Inductive switches with an M8 x 1 threaded barrel are held on the outside of a gripper by a two-part clamp. This is the half next to the body; 2,000 a year.

- Seat: a flat on the body, 24.8 mm wide, in a recess 10.75 mm high along the gripper's axis.
- The switch lies parallel to that axis, with its centre 5.1 mm from the flat.
- Two M3 threads in the flat, 13.2 mm apart, one on each side of the switch.
- The outer clamp half meets this one in the plane of the switch's centre, and the same M3 screws pass through both.
- The user slides the switch to its sensing distance, then fixes it with one screw while the other keeps the clamp on the body.
- Dry hall, 5 to 60 °C, quick jaw movements but no outside load.

One screw must hold the clamp while the other pinches the switch. So the parting face is solid on one side of the bore and cut back 0.45 mm on the other. The solid side is tightened for good, and the relieved side closes on the barrel.

There is no outside load, so a plastic will do, and 2,000 a year pays for a simple mould. I choose PA6-GF30. The 8 mm bore lies half open in the parting face, so the mould needs no side core for it. The outside has 1° of draft.

The half is 20 by 10.5 mm, which leaves 0.25 mm in the recess, and 5.1 mm thick. Only 1.1 mm remains under the barrel, where the body's flat backs it. The screw holes are 3.3 mm and leave 0.95 mm of wall to the bore.

CAD program (build123d, mm):

```python
"""Bracket base. Half a switch clamp: its parting face lies on z = 0 and is relieved on one side of the bore."""

from build123d import *

edge_break = 0.3
bracket_w, bracket_h, bracket_t, bracket_corner = 20, 10.5, 5.1, 0.5
bracket_draft = 1  # degrees
switch_d, clamp_gap = 8, 0.9  # the screw beside the gap comes tight on the switch, at 0.12 Nm, and leaves the gap open
bracket_pitch = 13.2
bracket_hole = 3.3

with BuildPart() as half:
    with BuildSketch():
        RectangleRounded(bracket_w, bracket_h, bracket_corner)
    extrude(amount=bracket_t, taper=bracket_draft)
    chamfer(half.edges().group_by(Axis.Z)[-1], edge_break)
    Box(bracket_w, bracket_h, clamp_gap, align=(Align.MIN, Align.CENTER, Align.CENTER), mode=Mode.SUBTRACT)
    Cylinder(switch_d / 2, bracket_h, rotation=(90, 0, 0), mode=Mode.SUBTRACT)
    with GridLocations(bracket_pitch, 0, 2, 1):
        Hole(bracket_hole / 2)

result = half.part
```
